An inductive sensor tells a torch lifter when its slide nears either end of its 100 mm stroke. The slide is plastic, so the sensor needs something to see. One per table, 20 a year.

- The part sits on an upright rib of the slide, 25 mm wide and 73 mm high, with M3 threads on an upright line 12 mm from one edge, at 14 and 60 mm above its foot.
- The sensor is M12, flush, with a range of 4 mm. It faces that line from 5 mm away and should work at a gap of 2 mm.
- Over the stroke its axis passes from 97 mm above the rib's foot to 3 mm below it.
- It must see metal in between and come to an edge 6 mm before each end.
- Speed 40 mm/s; metal dust and damp.

The stroke sets the length: 100 mm less 6 at each end leaves 88 mm. The strip therefore runs from 3 to 91 mm above the rib's foot, and its top 18 mm stand free above the rib.

An inductive sensor sees mild steel at its full range, so the target is S235 flat bar, 20 x 3 mm, sawn and drilled, then zinc plated against damp. Its 3 mm thickness turns the 5 mm space into the 2 mm gap. The 20 mm width covers the 12 mm sensor with 4 mm on each side and stays within the rib.

The sensor passes right over both screws, so they are countersunk and lie flush. Their holes are 11 and 57 mm from the lower end.

The model, in FreeCAD:

```python
"""Sensor target. The origin is the middle of its lower end, on the face that lies on the rib, 3 mm above the rib's foot; y points to the sensor."""

import FreeCAD as App
import Part
from FreeCAD import Vector

LEG_T = 3
Z_WARNING = 6
STRIP_W = 20
LIFT_Z = 856
LIFT_H = 230
RETAINER_T = LEG_T
SLIDE_Z = 889
FRONT_Z = 835
FRONT_H = 181
Z_RANGE = (LIFT_Z + RETAINER_T - SLIDE_Z, LIFT_Z + LIFT_H - FRONT_Z - FRONT_H)
TARGET_T, TARGET_L, TARGET_SCREWS = LEG_T, Z_RANGE[1] - Z_RANGE[0] - 2 * Z_WARNING, (903, 949)  # the Z sensor's steel strip, on a rib of the block
Z_SENSOR_Z = 956
TARGET_Z = Z_SENSOR_Z - Z_RANGE[1] + Z_WARNING
CLEAR = {3: 3.4}
SINK = 2.24
FRONT = Vector(0, -1, 0)

width = STRIP_W
t = TARGET_T
height = TARGET_L

plate = Part.makeBox(width, t, height, Vector(-width / 2, 0, 0))

d = CLEAR[3]
sink = 3 * SINK
for z in TARGET_SCREWS:
    point = Vector(0, t, z - TARGET_Z)
    hole = Part.makeCylinder(d / 2, t, point, FRONT)
    mouth = Part.makeCone(sink / 2, d / 2, (sink - d) / 2, point, FRONT)
    plate = plate.cut(hole).cut(mouth)

result = plate
Part.show(result)
```
